Wanted: the outer shell of a light-tight door for a lab instrument, 800 a year, wiped with water or ethanol.

Datum: centre of the cabinet's opening, on the cabinet's front face. Depths are forward from there.
- The cabinet's sides are at x = ±190 mm; the door should be flush with them. A fascia starts at z = +205, the bench is at −215.
- A 335 × 372 × 1 mm metal liner closes the back. Its front face is at depth 4.5; eight 2.9 mm tapping screws sit at x = 0 and ±149, z = 0 and ±168 (none at the centre).
- Two hinge leaves seat at depth 6, x = −177, z = −142.5 and +147.5, with M3 screws 15.5 mm above and below. Between its screws each leaf has a body, 9 mm wide and 18 mm high, that reaches on to depth 18.
- Two steel discs, 16 mm, seat at depth 8, x = +177, same heights, one M3 screw each. Magnets pull each with 14 N.
- A sensor magnet, 8 × 4 mm, lies flush under the liner at x = 152, z = +138.
- The door is pulled open by its right edge: behind it the cabinet has a finger recess, 15 mm wide and 17 mm deep, from z = −105 to +100.

Hinges, discs, liner and magnet all need seats at their own depths. One ABS moulding gives them all, with rounded outer edges; a folded metal door would need each seat added. Flame-retardant ABS suits a mains instrument.

The shell is 380 × 399 mm and 25 mm deep. That leaves about 3 mm to the fascia and keeps the rim 3 mm off the cabinet. Walls are 3 mm with 0.6° draft. Ribs stay below 2 mm, to limit sink marks on the face.

A rib ring follows the liner's edge and carries it all round. Low ribs stiffen the skin behind it, and short ones tie the ring to the outer walls.

The hinge and disc screws are the loaded ones, so their six bosses, 8 mm across, take melted-in M3 inserts, and ribs tie them to the ring and the outer wall. The liner's eight screws cut their own thread in 2.4 mm holes. The magnet is glued into a pocket 0.3 mm wider than itself. The inside is painted black against stray light.

The model, in build123d:

```python
"""Door. The origin is on the bench, 215 mm below the brief's datum; y points back, so depth 5 is y = -5."""

from math import copysign
from build123d import *

UP = (0, 0, 1)
FRONT = (0, -1, 0)
BACK = (0, 1, 0)
RIGHT = (1, 0, 0)
SIDES = (-1, 1)
CUT = Mode.SUBTRACT
WALL, DRAFT = 3, 0.6  # fascia and door
INSERT_D = 4
HALF = 190
BOTTOM = 18
MOUTH_Z = 215
FACE = -28
ROUND = 16
DOOR_BACK, DOOR_TOP, LINER_Y, LINER_T, LINER = -3, 417, -4.5, 1, (335, 372)
DOOR_Z = (BOTTOM + DOOR_TOP) / 2
FITTING_X, FITTING_Z = 177, (DOOR_Z - 145, DOOR_Z + 145)  # hinges on the left, magnets on the right
HINGE_HOLES = 15.5
MAGNET_H = 5
STRIKER_H = 3
TRIGGER_D, TRIGGER_H = 8, 4  # the sensor magnet, neodymium N35: the cabinet's steel wall, which carries the reed switch, draws off much of the field
BOX_X = 158
SENSOR_Z = 362


def at(point, way=UP, along=None):
    """A seat at that point, whose z looks the given way."""
    return Plane(point, x_dir=along, z_dir=way).location


def below(seats, depth):
    return [seat * Pos(0, 0, -depth) for seat in seats]


def behind(seats, grip):
    """The seats, moved down by the grip and turned to look the other way."""
    return [seat * Rot(180, 0, 0) for seat in below(seats, grip)]


HINGES = [Pos(-FITTING_X, 0, z) for z in FITTING_Z]
MAGNETS = [at((FITTING_X, -MAGNET_H, z), FRONT) for z in FITTING_Z]
STRIKERS = behind(MAGNETS, 0)
TRIGGER = at((BOX_X - 6, LINER_Y, SENSOR_Z - 9), BACK)  # the magnet faces one end of the reed, which is blind at its middle
LEAF_SCREWS = [h * at((0, DOOR_BACK, s * HINGE_HOLES), BACK) for h in HINGES for s in SIDES]
LINER_SCREWS = [at((i * 149, LINER_Y + LINER_T, MOUTH_Z + k * 168), BACK) for i in (-1, 0, 1) for k in (-1, 0, 1) if i or k]
INSERTS = below(LEAF_SCREWS, 3) + below(STRIKERS, STRIKER_H)


def plate(w, h, t, r=0, z=0, draft=0):
    with BuildPart() as slab:
        with BuildSketch(Plane.XY.offset(z)):
            RectangleRounded(w, h, r) if r else Rectangle(w, h)
        extrude(amount=t, taper=draft)
    return slab.part


def turned(*profile):
    with BuildPart() as body:
        with BuildSketch(Plane.XZ):
            Polygon(*profile, align=None)
        revolve()
    return body.part


def put(shape, seats, mode=Mode.ADD):
    add([seat * shape for seat in seats], mode=mode)


def boss(d, height):
    return turned((0, 0), (d / 2, 0), (d / 2 + height / 100, -height), (0, -height))


def core_pin(d, depth, seat=0):
    """A boss's hole, down to the wall: straight where an insert sits, then tapered."""
    return turned((0, 0), (d / 2, 0), *[(d / 2, -seat)] * bool(seat), (d / 2 - (depth - seat) / 100, -depth), (0, -depth))


def door_body(inset=0):
    with BuildPart() as body:
        put(plate(2 * (HALF - inset), DOOR_TOP - BOTTOM - 2 * inset, DOOR_BACK - FACE - inset, draft=DRAFT), [at((0, DOOR_BACK, DOOR_Z), FRONT, RIGHT)])
        fillet(body.faces().sort_by(Axis.Y)[0].edges().filter_by(Axis.Z), ROUND - inset)
        fillet([e for k in (0, -1) for e in body.faces().sort_by(Axis.Z)[k].edges().sort_by(Axis.Y)[:-1]], 4 - inset)
    return body.part


high = LINER_Y - FACE - WALL + 1  # ribs and bosses rise from the skin to the liner
root = at((0, LINER_Y - high, MOUTH_Z), BACK, RIGHT)
w, h = LINER[0] / 2, LINER[1] / 2
with BuildPart() as ribs:
    put(plate(*LINER, high, 6, draft=0.55), [root])
    put(plate(LINER[0] - 3.2, LINER[1] - 3.2, high, 4.4, draft=0.55), behind([root], -high), CUT)
    rim = [Pos(s * (w + 14), MOUTH_Z - DOOR_Z + z) for s in SIDES for z in (-170, *range(-120, 121, 40), 170)]
    rim += [Pos(x, s * (h + 14)) * Rot(0, 0, 90) for s in SIDES for x in range(-120, 121, 40)]
    rim += [Pos(i * (w + 8), k * (h + 8)) * Rot(0, 0, 45 * i * k) for i in SIDES for k in SIDES]
    put(plate(30, 1.7, high - 0.5, draft=0.55), [root * p for p in rim])
    for s in (-1, 0, 1):  # grid under the liner
        put(plate(2 * w - 2, 1.7, 8, draft=0.55), [root * Pos(0, 42 + s * 84)])
        put(plate(1.7, 2 * h - 2, 8, draft=0.55), [root * Pos(42 + s * 84, 0)])
    put(boss(5.8, high), below(LINER_SCREWS, LINER_T))
    put(boss(2 * INSERT_D, high), INSERTS)
    for x, y, z in (seat.position for seat in INSERTS):  # ribs tie these bosses to both walls, and seat the hinges across their width
        put(plate(30, 1.9, y - root.position.Y, draft=0.55), [root * Pos(copysign(w + 14, x), MOUTH_Z - z)])
    put(boss(TRIGGER_D + 3.2, high), [TRIGGER])
    add(door_body(WALL / 2), mode=Mode.INTERSECT)
with BuildPart() as door:
    add(door_body())
    add(door_body(WALL), mode=CUT)
    add(ribs.part)
    put(core_pin(2.4, high - 1), below(LINER_SCREWS, LINER_T), CUT)
    for seat in INSERTS:
        put(core_pin(INSERT_D, seat.position.Y - FACE - WALL, 7), [seat], CUT)
    r = TRIGGER_D / 2 + 0.15
    put(turned((0, 0), (r, 0), (r, -TRIGGER_H), (r - 0.7, -TRIGGER_H), (r - 0.9, 1 - high), (0, 1 - high)), [TRIGGER], CUT)  # sensor magnet

result = door.part
```
